- Base of a toy's foot drive: carries motor, gear pins and one axle bearing.
- Datum: the axle, in the foot's middle plane; x points to the gears. Ahead (−y) runs along the row of gears, which climbs 7° toward the toe, and up (z) is square to it.
- Foot: clamps a 2 mm thickness centred on the plane, on two 5.4 mm bosses, 23.0 ahead/23.4 up and 23.6 behind/13.0 up. Their spacing scatters by a few tenths.
- Motor: axis 46.92 ahead, face at x = 1, body toward −x; can 20.1 mm, 15.1 mm over flats; boss 6.1 × 1.6 mm; M2 threads 6.2 mm above and below.
- Gear pins: 2 × 18 mm from x = −2.6, at 13.53, 26.66 and 36.79 ahead; their gears begin at x = 1.2, 5.6 and 3.2.
- Axle: 3 mm; the wheel's face lies at x = −17.3.
- Cover screws: 2.6 mm, at 60.3 ahead/0 and 4 ahead/15.3 up.
- Load: 0.5 N m at the axle, 49 N at its gear.
- 200,000 a year.

All the centres must sit in one piece, or the gears won't mesh reliably. Acetal is stiff, holds size and makes a plain bearing for the axle, so one moulding does it without bushes.

The motor's boss lies in a 6.15 mm bore of a raised pad, which sets the first mesh. Two holes take the M2 screws that pull its face against the pad's back, and a collar follows the can's flats.

The gear pins stand in blind holes, 2.02 mm at the bottom, in bosses behind the plate. Slim fins support the two gears that run higher, 0.2 mm below them.

A 7 mm tube carries the axle out to x = −17.05, 0.25 mm from the wheel. Its bore, some 18 mm long, tapers for the core from 3.5 mm at the gears to 3.2 mm at the wheel, so the axle bears only near the wheel.

A round 5.5 mm hole on the front boss locates the plate. The rear hole is a slot 0.8 mm longer, along the line between the bosses, and takes up their scatter.

CAD program (CadQuery, mm):

```python
"""Gear plate. The motor's boss lies in a bore of a raised pad, and two screws draw its face against the pad's back."""

import math
import cadquery as cq

ANKLE_Z = 41
DRAFT, PIN_DRAFT, CORE_DRAFT = 1, 0.7, 0.55
PLAY = 0.25  # between moulded pieces that move
LEAD_IN = 0.4
CLEAR_D = 2.9
BOSS_D = 5.4
DC_MOTOR_D = 20.1  # can diameter
DC_MOTOR_FLATS = [15.1]  # thickness over the can's flats; none if it is round
DC_MOTOR_BOSS = 6.1  # boss round the shaft, diameter
DC_MOTOR_BOSS_H = 1.6  # boss height
DC_MOTOR_SCREWS = [-6.2, 6.2]  # threads in the front, above and below the middle
DC_MOTOR_THREAD = 2  # their thread
STEEL_D = 3
LUG_SCREWS = [(0, ANKLE_Z), (45, 25)]  # these also clamp the gear case
AXLE_Y = 20
TYRE_D = 30
WHEEL_X = 17.3
DRIVE_TILT = 7
PINION = 10
WHEEL_TEETH, MODULES = (29, 43, 31, 31), (0.7, 0.5, 0.5, 0.5)  # from the axle to the motor: 120 to 1; the teeth bear 0.5 N m at the axle, which skids the tyres under a child's weight
MESH_CLOSER = 0.12  # the pins stand closer by the play that the teeth push out of the bores
GEAR_Y = [0]
for z, m in zip(WHEEL_TEETH, MODULES):
    GEAR_Y.append(GEAR_Y[-1] + MESH_CLOSER - m * (z + PINION) / 2)
GEAR_STEP = 2.4
FIRST_GEAR_X = 3.2
GEAR_X = [1.5, 1.2, FIRST_GEAR_X + GEAR_STEP, FIRST_GEAR_X]  # where each gear begins, from the axle's on
GEAR_PIN_D = 2
GEAR_PIN_X = -2.6
SPACER_D = 4.1
CASE_PLATE = 2
CASE_WALL = 1.5
CASE_HALF = 13.3
CASE_FRONT = -58
CASE_REAR = 12.8
CASE_SCREWS = [(CASE_FRONT - 2.3, 0), (-4, CASE_HALF + 2)]
MOTOR_COLLAR = 5
LUG_HOLE, LUG_SLOT = BOSS_D + 0.1, 0.8  # the ankle's hole locates the gear plate; the heel's is this much longer, along the line between them


def slope(angle):
    return math.tan(math.radians(angle))


def polar(r, angle):
    return r * math.cos(math.radians(angle)), r * math.sin(math.radians(angle))


def spin(point, angle):
    c, s = polar(1, angle)
    return c * point[0] - s * point[1], s * point[0] + c * point[1]


def outline(corners, x, grow=0.0):
    """A closed outline at x through counterclockwise corners (y, z, radius), moved outward by grow."""
    points = [cq.Vector(c[0], c[1], 0) for c in corners]
    marks = []
    for k, corner in enumerate(corners):
        u = (points[k] - points[k - 1]).normalized()
        v = (points[(k + 1) % len(points)] - points[k]).normalized()
        tip = points[k] + cq.Vector(u.y + v.y, -u.x - v.x, 0) * (grow / (1 + u.dot(v)))
        bend = math.atan2(u.cross(v).z, u.dot(v))
        r = corner[2] + grow * math.copysign(1, bend)
        lead = r * abs(math.tan(bend / 2))
        marks.append((tip - u * lead, tip + (v - u).normalized() * (r / math.cos(bend / 2) - r), tip + v * lead))
    path = cq.Workplane("YZ", origin=(x, 0, 0)).moveTo(marks[0][2].x, marks[0][2].y)
    for begin, middle, end in marks[1:] + marks[:1]:
        path = path.lineTo(begin.x, begin.y).threePointArc((middle.x, middle.y), (end.x, end.y))
    return path.wire().val()


def peg(d, start, end, y=0, draft=PIN_DRAFT):
    """A round of diameter d at start that narrows toward end by the draft."""
    length = abs(end - start)
    return cq.Solid.makeCone(d / 2, d / 2 - length * slope(draft), length, cq.Vector(start, y, 0), cq.Vector(end - start, 0, 0))


def bore(d, start, end, y=0, draft=0.0):
    """A hole from start to end, with a lead-in at its mouth."""
    way, r = math.copysign(1, end - start), d / 2
    mouth = start - way * 0.1
    return (
        cq.Workplane("XY", origin=(0, y, 0))
        .polyline([(mouth, 0), (mouth, r + LEAD_IN + 0.1), (start + way * LEAD_IN, r), (end, r - abs(end - start) * slope(draft)), (end, 0)])
        .close()
        .revolve(360, (0, 0), (1, 0))
    )


def motor_outline(x, grow=0.0):
    """The can between its flats, about the motor's axis in the gear case."""
    flat, r = DC_MOTOR_FLATS[0] / 2 + grow, DC_MOTOR_D / 2 + grow
    high = math.sqrt(r * r - flat * flat)
    return (
        cq.Workplane("YZ", origin=(x, GEAR_Y[-1], 0))
        .moveTo(flat, high)
        .threePointArc((0, r), (-flat, high))
        .lineTo(-flat, -high)
        .threePointArc((0, -r), (flat, -high))
        .close()
        .val()
    )


def motor_room(start, end, grow):
    """The can's outline, grown so much at end, and by the draft toward start."""
    return cq.Solid.makeLoft([motor_outline(x, grow + abs(x - end) * slope(PIN_DRAFT)) for x in (start, end)], True)


def case_lugs():
    return [spin((y - AXLE_Y, z - TYRE_D / 2), DRIVE_TILT) for y, z in LUG_SCREWS]


face, (ankle, heel), front = CASE_PLATE / 2, case_lugs(), CASE_FRONT - 7
pad, pins = face + DC_MOTOR_BOSS_H, list(zip(GEAR_Y[1:4], GEAR_X[1:]))
shape = [(front, -CASE_HALF, 8), (CASE_REAR, -CASE_HALF, 12), (CASE_REAR, 6, 2), (heel[0] + 5, 6, 4), (heel[0] + 4.5, heel[1] + 5.5, 4), (ankle[0], ankle[1] + 6, 6), (front, CASE_HALF, 8)]

plate = cq.Workplane(obj=cq.Solid.makeLoft([outline(shape, face), outline(shape, -face, -CASE_PLATE * slope(DRAFT))], True))
plate = plate.union(motor_room(0, pad, CASE_WALL)).union(motor_room(0, face - MOTOR_COLLAR, CASE_WALL + 0.1))
plate = plate.union(peg(2 * STEEL_D + 1, 0, PLAY - WHEEL_X))  # the axle's bearing
for y, _ in pins:
    plate = plate.union(peg(SPACER_D + 1.2, 0, GEAR_PIN_X - CASE_WALL, y))
for y, x in pins[1:]:
    plate = plate.union(cq.Workplane("YZ", origin=(0, y, 0)).rect(1.4, SPACER_D + 1.2).extrude(x - 0.2, taper=CORE_DRAFT))
for y, x in pins:
    plate = plate.cut(peg(GEAR_PIN_D + 0.02, GEAR_PIN_X, x, y, -CORE_DRAFT))

plate = plate.cut(motor_room(face - MOTOR_COLLAR - 1, face, 0.1))
plate = plate.cut(bore(DC_MOTOR_BOSS + 0.05, face, pad + 1, GEAR_Y[-1]))
plate = plate.cut(
    cq.Workplane("YZ")
    .pushPoints([(GEAR_Y[-1], z) for z in DC_MOTOR_SCREWS])
    .circle((DC_MOTOR_THREAD + 0.3) / 2)
    .extrude(pad + 1)
)
plate = plate.cut(bore(STEEL_D + PLAY + 0.25, face, -WHEEL_X - 1, draft=0.5))
for d, places in ((CLEAR_D, CASE_SCREWS), (LUG_HOLE, [ankle])):
    plate = plate.cut(cq.Workplane("YZ").pushPoints(places).circle(d / 2).extrude(CASE_PLATE, both=True))
plate = plate.cut(
    cq.Workplane("YZ")
    .center(*heel)
    .slot2D(LUG_SLOT + LUG_HOLE, LUG_HOLE, math.degrees(math.atan2(heel[1] - ankle[1], heel[0] - ankle[0])))
    .extrude(CASE_PLATE, both=True)
)

result = plate
```
